The tilt servo of a drone's camera mount hangs between two arch plates. Its lower lug already has a seat; this part holds the upper one and ties the plates together.

Measure heights from the camera's tilt axis, and outboard distances along it from the arch's middle. The plates are 2 mm thick, 22 mm apart face to face, and each has one 3.4 mm hole, 82 mm above the axis and 113.5 mm outboard. The servo's lug lies against a plane 109.5 mm outboard. It has two holes, 10 mm apart, at 75.75 mm height and centred between the plates. They are 4.4 mm wide, so that the servo can be shifted up to tighten the belt. Its case stands between the plates and reaches up to 71.75 mm before any shift. All screws are M3 × 8. Those in the lug also pass 2.5 mm of plastic and a 0.5 mm washer.

The room ends 124 mm outboard. Belt pull and servo torque load the part with some 55 N. The far side of the arch takes the same part, as a plain tie. Sixty a year.

All faces that matter are flat and square to each other, so this is a sawn length of 6061-T6 flat bar, drilled and tapped in a jig.

It is 22 mm long, the gap between the plates. The plates' holes lie 4 mm behind the lug's plane; a thickness of 8 mm puts them in the middle of the bar.

The lug's two holes are tapped M3 right through. An 8 mm screw keeps 8 − 3 = 5 mm of thread there. At each end the bar is tapped 8 mm deep, and the screw through the plate holds on 6 mm.

These holes cross at right angles, so their heights decide the bar's height. They lie 82 − 75.75 = 6.25 mm apart, which leaves 3.25 mm of metal between threads. At 14 mm high the bar keeps 2 mm below the lug's holes and 2.75 mm above the end ones. That is ample for 55 N. But the bar sits too low. Its underside, at 72.25 mm, leaves the servo's case 0.5 mm to rise, while M3 screws in 4.4 mm holes allow (4.4 − 3) / 2 = 0.7 mm, so the last 0.2 mm for tightening the belt is lost. The bar must move up 0.3 mm while its holes stay: LUG_EDGE becomes 3.2. The case can then rise 0.8 mm, and the bar keeps 1.7 mm below the lug's holes and 3.05 mm above the end ones, still ample.

CAD program (CadQuery, mm):

```python
"""Servo bar. x runs from plate to plate, y is the height above the tilt axis,
and z runs outboard from the lug's plane, 109.5 mm from the arch's middle."""

import cadquery as cq

M3 = 3
M3_CORE = 2.5
M3_DEPTH = 8
ARCH_GAP = 22
SERVO_MID = 10
SERVO_HOLES = (48, 10)
BELT_CENTRES = 61.75
PIVOT_T = 8
LUG_LOW = BELT_CENTRES - SERVO_MID - SERVO_HOLES[0] / 2
LUG_HIGH = LUG_LOW + SERVO_HOLES[0]
LUG_EDGE, BAR_H, BAR_SCREW = 3.5, 14, 82

low = LUG_HIGH - LUG_EDGE
high = LUG_HIGH - LUG_EDGE + BAR_H

block = (
    cq.Workplane("XY")
    .center(0, (low + high) / 2)
    .box(ARCH_GAP, high - low, PIVOT_T, centered=(True, True, False))
    .faces(">Z")
    .workplane(origin=(0, LUG_HIGH, 0))
    .pushPoints([(-SERVO_HOLES[1] / 2, 0), (SERVO_HOLES[1] / 2, 0)])
    .hole(M3)
)
for side in (">X", "<X"):
    block = (
        block.faces(side)
        .workplane(origin=(0, BAR_SCREW, PIVOT_T / 2))
        .cboreHole(M3_CORE, M3, M3_DEPTH)
    )

result = block
```
